After assembly, a scanner's 65 kg rotor is balanced by adding or removing small weights. Each scanner carries six of them, two at each of three stations, so 180 a year.

- A station is a pair of M6 threads in a 12 mm aluminium disc, 30 mm apart along the tangent, 350 mm from the axis. The disc's rim is at 380 mm.
- One weight should change the balance by no more than 30 g·m.
- Weights stack, and one length of screw, 20 mm, should hold two.
- The rotor turns once a second, about a level axis, for years.
- A fitter changes them by hand with the covers off.

A step of 30 g·m at 350 mm allows 86 g. A steel plate of 36 × 50 × 5 mm with its two holes weighs 67 g, which makes 23.6 g·m. At one turn a second the centrifugal force of that step is under 1 N. What the motor feels is the weight itself, 0.23 N m up and down in each turn.

Steel keeps the plate small: in aluminium the same mass would need nearly three times the thickness. Two plates make 10 mm, so a 20 mm screw still has 10 mm of thread in the disc.

The shape is a flat blank, laser-cut, tumbled so that it is safe to handle, and zinc-plated. Two 6.6 mm holes keep it from turning on its screws. At 36 mm across the radius it ends at about 369 mm, well inside the rim. Corners are 4 mm.

CAD program (OpenSCAD, mm):

```openscad
// Trim weight. Added or taken away at three stations when the finished rotor is balanced.

$fn = 96;

TRIM_SIZE = [36, 50];
TRIM_R = 4;
TRIM_T = 5;
TRIM_HOLES = [[0, -15], [0, 15]];
CLEAR_M6 = 6.6;
eps = 0.01;

module bore(d, depth) {
    translate([0, 0, -depth - eps])
        cylinder(d = d, h = depth + 2 * eps);
}

difference() {
    linear_extrude(TRIM_T)
        offset(r = TRIM_R)
            square([TRIM_SIZE[0] - 2 * TRIM_R, TRIM_SIZE[1] - 2 * TRIM_R], center = true);
    for (p = TRIM_HOLES)
        translate([p[0], p[1], TRIM_T])
            bore(CLEAR_M6, TRIM_T);
}
```
